Design the plate that covers the right side of a field robot's deck and carries a battery, the control box and a mast. Take x outboard and y rearward from its front inboard corner. It lies on two 40 mm beams centred at x = 20 and 380, with M5 threads at y = 80, 550, 850 and 245, 550, 850, and may lap 10 mm over the cross beams, which begin at y = 10 and 910.

The 16.5 kg battery stands at (265, 120) in a tray 216 mm long, which has a 180 × 96 mm drain opening; its hold-downs need M6 threads at x = 220 and 310, y = 22 and 218. The box, 296 × 336 mm, stands at (193, 600) on M5 bolts 250 × 296 mm apart, and its floor must be cooled from below. The mast's M6 screws pass at (20, 237) and (20, 313). Hands touch the edges; rain must drain. Ten a year.

Everything here lies in one plane, so it is a flat laser-cut sheet, 400 × 920 × 3 mm, with 5 mm corners. 5052-H32 stands wet weather well and is anodised; the edges are broken because hands meet them.

The battery decides the thickness. It weighs 162 N and stands between beams whose faces are 320 mm apart. Taken as a point load, it bends the sheet by 10.8 N m. Beside the drain window, 120 mm of sheet under the tray carries that: 10,800 / 180 mm³ = 60 MPa, about a third of the yield strength.

The drain window repeats the tray's 180 × 96 mm opening, so water falls straight through. A second window, 220 × 316 mm, opens the box's floor to the air and leaves 38 mm of bearing along each long side.

The hold-down holes are 8.7 mm, for M6 clinch nuts: the battery can then be released from above, without a spanner under the deck.

The part in OpenSCAD (millimetres):

```openscad
// Right deck plate, in the deck's own x and y: its front inboard corner lies at (200, 10), its underside on z = 0.

$fn = 96;

SIDES = [-1, 1];
SHEET = 3;
CLEAR_5 = 5.5;
CLEAR_6 = 6.6;
TUBE = 40;
DECK_W = 1200;
LEG_SPAN = 940;
SIDE_BEAM_X = (DECK_W - TUBE) / 2;
BEARER_X = 220;
CLINCH_NUT_6 = 8.7;  // hole
DECK_PLATE_X = [BEARER_X - TUBE / 2, DECK_W / 2];
DECK_PLATE_Y = [TUBE / 4, LEG_SPAN - TUBE / 4];  // they lap over the cross beams
DECK_SCREWS = [
    for (y = [90, 560, 860]) [BEARER_X, y],
    for (y = [255, 560, 860]) [SIDE_BEAM_X, y]
];
BATTERY_DRAIN = [180, 96];  // window in tray and deck, between a battery's pads
BOX_VENT = [220, 316];  // window in the deck, through which air cools the box's floor
BATTERY_X = 465;
BATTERY_Y = 130;
CLAMP_SCREWS = [90, 196];
BOX_AT = [393, 610];
CHASSIS_BOLTS = [250, 296];
FOOT_SCREWS = 76;
TERMINAL_Y = 285;

function grid(size) = [for (j = SIDES, i = SIDES) [i * size[0] / 2, j * size[1] / 2]];

module rounded_rectangle(size, r) {
    offset(r = r)
        square([size[0] - 2 * r, size[1] - 2 * r], center = true);
}

module holes(points, d) {
    for (p = points)
        translate(p)
            circle(d = d);
}

linear_extrude(SHEET)
    difference() {
        translate([(DECK_PLATE_X[0] + DECK_PLATE_X[1]) / 2, (DECK_PLATE_Y[0] + DECK_PLATE_Y[1]) / 2])
            rounded_rectangle([DECK_PLATE_X[1] - DECK_PLATE_X[0], DECK_PLATE_Y[1] - DECK_PLATE_Y[0]], 5);

        translate([BATTERY_X, BATTERY_Y])
            rounded_rectangle(BATTERY_DRAIN, 20);
        translate(BOX_AT)
            rounded_rectangle(BOX_VENT, 20);

        holes(DECK_SCREWS, CLEAR_5);
        translate([BATTERY_X, BATTERY_Y])
            holes(grid(CLAMP_SCREWS), CLINCH_NUT_6);
        translate(BOX_AT)
            holes(grid(CHASSIS_BOLTS), CLEAR_5);
        holes([for (k = SIDES) [BEARER_X, TERMINAL_Y + k * FOOT_SCREWS / 2]], CLEAR_6);
    }
```
